Under each end lid of the robot's deck lies a fixed guard, a 3 mm aluminium sheet that only a tool may remove. It needs supports along the deck's two side rails, two supports to a guard.

Measure from the rail's inner face and from the edge of the cross plate next to it. The guard's underside is level with the rail's top edge and starts 1 mm from the rail's face. Its 4.5 mm holes are 10 mm from that face, at 11 and 39 mm from the cross plate. They take M4 x 8 screws from above. At the front an apron closes the space 50 mm from the cross plate; at the rear there is more room.

Rail and cross plate are welded steel. Allow for a hand pressing down with 100 N on one support. Four per robot makes 240 a year.

Each support is a small tab, 20 x 42 x 5 mm, welded by its long edge to the rail, with its top level with the rail's. S235 suits the weld. The tab is laser-cut and coated together with the deck frame.

The 5 mm thickness is what an M4 x 8 has left after the 3 mm guard, so the thread is fully used and no screw end hangs below. The two M4 threads are 28 apart on the middle line, 10 from the rail. With 42 mm of length they keep 7 to each end, and the tab leaves 4 mm to the cross plate and to the front apron.

The guard can bear on the tab's free edge, 20 mm from the rail, where a hand's 100 N is 2 Nm. On 42 x 5² / 6 = 175 mm³ that is 11 MPa, so the thread sets the thickness and not the load.

The part in OpenSCAD (millimetres):

```openscad
// Liner ledge: the tab under a guard. The origin is the middle of its underside, 10 from the rail's face, 25 from the cross plate's edge and 5 below the rail's top.

$fn = 96;

LEDGE = [20, 42, 5];
LEDGE_HOLES = [[0, -14], [0, 14]];

eps = 0.01;

// Holes up from the underside.
module holes(points, d, depth) {
    for (p = points)
        translate([p[0], p[1], -eps])
            cylinder(d = d, h = depth + 2 * eps);
}

module rounded(size, radius) {
    offset(r = radius)
        square([size[0] - 2 * radius, size[1] - 2 * radius], center = true);
}

difference() {
    linear_extrude(height = LEDGE[2])
        rounded(LEDGE, 2);
    holes(LEDGE_HOLES, 4, LEDGE[2]);
}
```
